This piece is the inner end of a gearbox's output shaft. It carries one end of the shaft's 2 mm steel core in the case wall, but no torque. Distances run inboard from the gearbox's middle.

The ABS case wall lies from 8.0 to 9.3 mm and has a 5.6 mm bore. The core ends at 8.2 mm. A gear that turns freely on the core has its face at 1.2 mm, and this piece must keep it there. Beside the shaft runs a gear disc whose rim comes within 3.6 mm of our axis.

Outside the case, the end must match a common pattern: 5.4 mm round, 3.7 mm over two flats, ending at 18.5 mm, with a hole for a 2.2 mm tapping screw. It turns at 200 rpm in grease and carries up to about 6 N when the drive stalls. Make 20,000 a year.

Acetal slides well in the ABS bore, and one moulding can be bearing, spacer and shaft end. The 5.4 mm journal has 0.2 mm of play. Its load is slight: 6/(5.4 × 1.3) = 0.9 MPa.

Inside the case, a 6.6 mm collar stops the piece from sliding out through the bore, with 0.2 mm of end play. From there a 4.2 mm hub reaches up to 1.3 mm and keeps the free gear in place. It passes the disc's rim with 1.5 mm to spare.

The core sits 6.9 mm deep in a 1.98 mm bore. That push fit only centres it, which is enough without torque. From the other end a hole of about 1.8 mm takes the tapping screw and meets the core's bore, so the piece is cored right through.

The flatted end tapers by 0.55° a side to leave the mould. The mould parts at the collar, which also takes the gate.

The model, in CadQuery:

```python
"""Inner stub. The gearbox's middle is at z = 0, and inboard is -z: the brief's 8 mm is z = -8 here."""

from math import radians, tan
import cadquery as cq

DRAFT, CORE_DRAFT = 0.7, 0.55  # degrees, on moulded walls and on shafts and bores
CASE_W = 18.6
CASE_ROOM = 8
SHAFT_D, SHAFT_FLATS, SHAFT_L, SHAFT_COLLAR_D, SHAFT_PILOT = 5.4, 3.7, 37, 6.6, 1.75  # the TT gearmotor's shaft
SHAFT_SHOULDER = CASE_W / 2 + 0.3  # the flats begin here
PIN_D = 2
CORE_FOOT = -8.2
END_PLAY = 0.2
STUB_FIT = 0.02  # a push fit that only centres the core: the stub carries no torque, and the case shuts it in
GEAR_HUB_D = 4.2
SECOND_Z = (-1.2, 1.4, 5.1)  # wheel's back, wheel's face, pinion's end


def level(z):
    return cq.Workplane("XY", origin=(0, 0, z))


def flatted(plane, d, flats):
    """A circle with two flats that face +-y."""
    r, y = d / 2, flats / 2
    x = (r**2 - y**2) ** 0.5
    return (
        plane.moveTo(x, -y)
        .threePointArc((r, 0), (x, y))
        .lineTo(-x, y)
        .threePointArc((-r, 0), (-x, -y))
        .close()
    )


def shaft_end():
    """Journal and flatted end of the output shaft, from the case's floor outward."""
    floor, shoulder = CASE_ROOM - END_PLAY, SHAFT_SHOULDER
    length = SHAFT_L / 2 - shoulder
    narrowing = 2 * length * tan(radians(CORE_DRAFT))
    end = flatted(level(-shoulder), SHAFT_D, SHAFT_FLATS).workplane(offset=-length)
    end = flatted(end, SHAFT_D - narrowing, SHAFT_FLATS - narrowing).loft(combine=True)
    end = end.faces("<Z").edges().chamfer(0.3)
    journal = level(-shoulder).circle(SHAFT_D / 2).extrude(shoulder - floor)
    return journal.union(end)


floor, top = END_PLAY - CASE_ROOM, SECOND_Z[0] - END_PLAY / 2
collar = level(floor).circle(SHAFT_COLLAR_D / 2).extrude(1)
hub = level(floor).circle(GEAR_HUB_D / 2).extrude(top - floor, taper=DRAFT)
pin_bore = level(CORE_FOOT).circle((PIN_D - STUB_FIT) / 2).extrude(top - CORE_FOOT)
pilot = (
    level(-SHAFT_L / 2)
    .circle((SHAFT_PILOT + 0.05) / 2)
    .extrude(SHAFT_L / 2 + CORE_FOOT, taper=CORE_DRAFT)
)

result = (
    shaft_end()
    .union(collar)
    .union(hub)
    .cut(pin_bore)
    .cut(pilot)
    .faces(">Z")
    .edges(cq.selectors.RadiusNthSelector(0))
    .chamfer(0.3)
)
```
